- Flat plate that joins an aircraft's leg to its cross tube. One lies on each side of the two tubes, both 10 mm square.
- Datum: the cross tube's axis at the aircraft's middle. Sizes run outward and up.
- M3 bolts through the cross tube at 62 and 83 out. M3 bolts through the leg at 104.7 out, 14.6 down and at 91.6 out, 10.1 up. The leg leans in at 28° from upright here.
- A clamp closes round tube and plates from 67 to 73 out. It leaves 2.1 mm beside the tube, and no more than the tube's own depth.
- A deck lies on top of the tube as far as 77.5 out.
- The skid pushes up with 100 N, 151 out, shared by two plates.
- Four in all, for one aircraft.

The clamp leaves 2.1 mm beside the tube, so the plate is 2 mm sheet, laser-cut in 5052-H32 and tumbled. No bends are needed.

The moment peaks at the bolt at 83: 100 × 68 = 6,800 N mm. The plate is about 21 mm deep there. Inside the clamp it can be only as deep as the tube, and I make it 9.6 mm, for a little play. So the upper edge rises only from 79.5 mm, clear of the deck, and the lower edge drops from 74.5 mm, just past the clamp.

That last point is the weak one. The inner bolt carries 6,800 / 21 = 324 N, which at 12.5 mm gives 4,050 N mm. Two plates offer 61 mm³, so the stress is 66 MPa, about a third of yield. All corners are rounded to 2 mm, and the outer edge lies flush with the leg's outer face.

The model, in CadQuery:

```python
"""Gusset. As deep as the cross tube inside the saddle, and twice that at the outer bolt, where the leg's moment peaks."""

from math import cos, radians, sin
import cadquery as cq

M3_CLEAR = 3.2
PLATE = 2
ARM_Z = 299
CLAMP_H = 13
DECK_LOW = ARM_Z - CLAMP_H - PLATE
RAIL_Y = 70
FOAM_D = 20
RAIL_PITCH = FOAM_D - 1
BOX = 15
UPPER_RAIL_Z = DECK_LOW - BOX / 2
LOWER_RAIL_Z = UPPER_RAIL_Z - RAIL_PITCH
CROSS_DECK_Z = LOWER_RAIL_Z - BOX / 2 - PLATE
TUBE = 10
CROSS_Z = CROSS_DECK_Z - TUBE / 2
CROSS_BOLTS = (62, 83)
GUSSET_T, GUSSET_EDGE = 2, 6
SADDLE_T = 6
SADDLE_PLAY = 0.2
SKID_Y = 151
SKID_Z = 6.9
LEG_LEAN = 10.5
LEG_BEND = 17.5
LEG_LOW = 205
LEG_TOP_HOLES = (17, 45)


def leg_point(up, inward=0):
    """(y, z), from the aircraft's middle and the ground, of a point so far up the leg from its knee and inward from its axis."""
    lean, top = radians(LEG_LEAN), radians(LEG_LEAN + LEG_BEND)
    knee = TUBE / 2 + LEG_LOW
    return (SKID_Y - knee * sin(lean) - up * sin(top) - inward * cos(top), SKID_Z + knee * cos(lean) + up * cos(top) - inward * sin(top))


def gusset_holes():
    return [(y, 0) for y in CROSS_BOLTS] + [(y, z - CROSS_Z) for y, z in map(leg_point, LEG_TOP_HOLES)]


edge, low, high = TUBE / 2 - SADDLE_PLAY, LEG_TOP_HOLES[0] - GUSSET_EDGE, LEG_TOP_HOLES[1] + GUSSET_EDGE
inner, past_box, past_saddle = CROSS_BOLTS[0] - GUSSET_EDGE, RAIL_Y + BOX / 2 + 2, RAIL_Y + SADDLE_T / 2 + 1.5
on_leg = [leg_point(high, TUBE / 2), leg_point(high, -TUBE / 2), leg_point(low, -TUBE / 2), leg_point(low, TUBE / 2)]
outline = [(inner, -edge), (inner, edge), (past_box, edge), *[(y, z - CROSS_Z) for y, z in on_leg], (past_saddle, -edge)]

gusset = (
    cq.Workplane("XY")
    .polyline(outline)
    .close()
    .extrude(GUSSET_T)
    .edges("|Z")
    .fillet(2)
    .pushPoints(gusset_holes())
    .circle(M3_CLEAR / 2)
    .cutBlind(GUSSET_T)
)

result = gusset
```
